A framed solar panel is carried by three cross channels, and this part runs along each long edge between frame and channels, so that a lifting ram does not bend the frame. The frame's flange is 22 mm wide, and 4.8 mm tapping screws pass up into it through channel and rail. From the front channel's centre the others lie at 176 and 349 mm, each 29 mm wide, and the ram's bar crosses at 82.5 mm. If the panel jams, the bar pushes one rail up with about 510 N. With four needed a year, it works outdoors in dry weather.

The worst case is the jammed panel. The bar pushes between the first two channels, so the moment is 510 × 82.5 × 93.5 / 176 = 22 Nm.

I take rectangular tube laid flat, 25.4 × 12.7 mm with 1.5 mm walls, in 6063-T6. At a screw hole, with its rounded corners, it keeps about 317 mm³, which gives 70 MPa. Lying flat, it covers the full width of the frame's flange.

It is sawn to 468 mm and drilled in a jig. Four 5.3 mm holes go straight through, three for the channels and one for the ram's bar. They clear the 4.8 mm screws, so the threads bite only in the frame and pull everything together. The ends run 42 and 48 mm past the outer channels.

The model, in FreeCAD:

```python
"""Carrier rail.

It lies along x about its own middle, with z up and its front end toward -x; the front channel's hole is at x = -177.5.
The three channels that carry the panel are PANEL_CHANNELS.
"""

import FreeCAD as App
import Part
from FreeCAD import Vector

TUBE, TUBE_WALL, TUBE_CORNER = 25.4, 1.5, 2
CLEAR = {3: 3.4, 4: 4.5, 5: 5.3, 6: 6.6, 8: 8.4, 10: 10.2, 12: 12.2}  # hole for each bolt
CARRIER_X, CARRIER_HIGH = (-229, 239), 12.7
PANEL_CHANNELS = [(-172.5, -1), (3.5, -1), (176.5, 1)]
ROLL_RAM_X = -90
DOWN = Vector(0, 0, -1)

CARRIER_MIDDLE = sum(CARRIER_X) / 2
CARRIER_SCREWS = [x for x, _ in PANEL_CHANNELS] + [ROLL_RAM_X]


def rounded_bar(long, wide, high, corner):
    """A bar along x, about the origin, with its long edges rounded."""
    bar = Part.makeBox(long, wide, high, Vector(-long / 2, -wide / 2, -high / 2))
    return bar.makeFillet(corner, [e for e in bar.Edges if abs(e.Length - long) < 1e-6])


def through(xs, d=CLEAR[5], high=TUBE):
    return [Part.makeCylinder(d / 2, high, Vector(x, 0, high / 2), DOWN) for x in xs]


long = CARRIER_X[1] - CARRIER_X[0]
outside = rounded_bar(long, TUBE, CARRIER_HIGH, TUBE_CORNER)
inside = rounded_bar(long, TUBE - 2 * TUBE_WALL, CARRIER_HIGH - 2 * TUBE_WALL, TUBE_CORNER - TUBE_WALL)
holes = through([x - CARRIER_MIDDLE for x in CARRIER_SCREWS], high=CARRIER_HIGH)

result = outside.cut(inside).cut(holes)
Part.show(result)
```
